This part holds a spindle's rear bearings in its aluminium body.

Heights from the body's end face, up positive; angles from x:
- Body: 103 (x) by 120 mm, bore 88 mm, four M5 threads on a 102 mm circle at 30, 150, 210, 330°. Corner air ducts outside radius 49.5 mm stay open.
- Bearings 20 x 42 mm, from -33 to -5; outer rings slide as the shaft warms. Two springs, 41.6 by 35 mm, push them up from -35.5 with 150 N.
- Shaft: 25 mm across from -40 to -33, 24,000 rpm.
- Windings leave 58 mm diameter, down to -39.
- At +5 sit a cover (64 mm, four M4 on a 52 mm circle at 45°) and a cowl (four M4 at x ±9.5, y ±48; inside 98.6 by 115.6 mm), which needs centring.
- Side load 240 N; 40 K warming.
- 2,000 yearly.

The outer rings must slide yet not rattle. In aluminium the 42 mm seat would open by 0.02 mm more than the bearing when 40 K warmer, so the part is steel C45 with a bore ground to 42.008 mm.

A 52 mm hub reaches down into the space within the windings. Its 2.5 mm lip carries the springs, and the lip's 26 mm bore clears the shaft by 0.5 mm a side. A 12 mm long spigot of 87.98 mm centres the part in the body. Bearing bore, spigot and flange face are ground in one holding, so they run true to each other.

The 5 mm flange is 114.8 mm across with flats at 97.8 mm, which centres the cowl with 0.4 mm a side at its foot. Four arcs are milled away over the ducts. The cover's threads are blind, so dust finds no way through them.

The part in OpenSCAD (millimetres):

```openscad
// Rear seat.

$fn = 192;

REAR_REGISTER = 88;
END_CIRCLE = 102;
SEAT_ANGLES = [30, 150, 210, 330];
CORE_DRILL = 3.3;  // M4
CLEAR = 5.5;  // M5
TAPPED = [9.5, 11];  // M4: depth of thread and of drill
REAR_OD = 42;
REAR_SHOULDER = 25;
REAR_SEAT_D = REAR_OD + 0.008;  // H5: the outer rings slide in it
SPIGOT_PLAY = 0.02;
SEAL_GAP = 0.5;
SEAT_FLANGE_D = 114.8;  // the flange centres the cowl
SEAT_FLATS = 97.8;
SEAT_FLANGE_T = 5;
SEAT_SPIGOT = 12;
SEAT_HUB = 52;
SEAT_L = 38;
SEAT_LIP = 2.5;
INTAKE_CIRCLE = 111;  // it is cut away over the ducts
INTAKE_W = 12;
INTAKE_FROM = 42;
INTAKE_ARC = 27;
COVER_CIRCLE = 52;
COVER_ANGLES = [45:90:315];
WELL_AT = [9.5, 48];
eps = 0.01;

module on_circle(d, angles) {
    for (a = angles)
        translate([d / 2 * cos(a), d / 2 * sin(a), 0]) children();
}

module corners(x, y) {
    for (sx = [1, -1], sy = [1, -1])
        translate([sx * x, sy * y, 0]) children();
}

// Where an arc begins in each of the four corners.
function over_ducts(start, arc) =
    [start, 180 - start - arc, 180 + start, 360 - start - arc];

function polar(r, a) = [r * cos(a), r * sin(a)];

// A blind tapped M4 hole from z = 0 down: thread, the rest of the drilled hole and its point.
module tapped() {
    thread = TAPPED[0];
    drill = TAPPED[1];
    rotate_extrude()
        polygon([
            [0, -drill - 0.18 * CORE_DRILL],
            [CORE_DRILL / 2, -drill],
            [CORE_DRILL / 2, -thread],
            [4 / 2, -thread],
            [4 / 2, eps],
            [0, eps]
        ]);
}

// A slot along an arc, with round ends.
module arc_slot(circle, width, start, arc) {
    r = circle / 2;
    w = width / 2;
    end = start + arc;
    n = 24;
    polygon(concat(
        [for (i = [1:n - 1]) polar(r + w, start + arc * i / n)],
        [for (i = [0:n]) polar(r, end) + polar(w, end + 180 * i / n)],
        [for (i = [1:n - 1]) polar(r - w, end - arc * i / n)],
        [for (i = [0:n]) polar(r, start) + polar(w, start + 180 + 180 * i / n)]
    ));
}

module air_slots(circle, width, start, arc) {
    for (angle = over_ducts(start, arc))
        arc_slot(circle, width, angle, arc);
}

module rear_seat() {
    hub = SEAT_HUB / 2;
    spigot = (REAR_REGISTER - SPIGOT_PLAY) / 2;
    flange = SEAT_FLANGE_D / 2;
    shoulder = REAR_SHOULDER / 2 + SEAL_GAP;
    bore = REAR_SEAT_D / 2;
    rotate_extrude()
        polygon([
            // outside
            [shoulder, -SEAT_L],
            [hub - 1, -SEAT_L],
            [hub, 1 - SEAT_L],
            [hub, -SEAT_SPIGOT],
            [spigot - 1, -SEAT_SPIGOT],
            [spigot, 1 - SEAT_SPIGOT],
            [spigot, 0],
            [flange - 0.3, 0],
            [flange, 0.3],
            [flange, SEAT_FLANGE_T - 0.3],
            [flange - 0.3, SEAT_FLANGE_T],
            // inside
            [bore + 0.5, SEAT_FLANGE_T],
            [bore, SEAT_FLANGE_T - 0.5],
            [bore, SEAT_LIP - SEAT_L],
            [shoulder, SEAT_LIP - SEAT_L]
        ]);
}

difference() {
    intersection() {
        rear_seat();
        cube([SEAT_FLATS, 2 * SEAT_FLANGE_D, 4 * SEAT_L], center = true);
    }
    linear_extrude(height = 2 * SEAT_L, center = true)
        air_slots(INTAKE_CIRCLE, INTAKE_W, INTAKE_FROM, INTAKE_ARC);
    on_circle(END_CIRCLE, SEAT_ANGLES)
        cylinder(d = CLEAR, h = 4 * SEAT_L, center = true);
    corners(WELL_AT[0], WELL_AT[1])
        cylinder(d = 4, h = 4 * SEAT_L, center = true);
    translate([0, 0, SEAT_FLANGE_T])
        on_circle(COVER_CIRCLE, COVER_ANGLES) tapped();
}
```
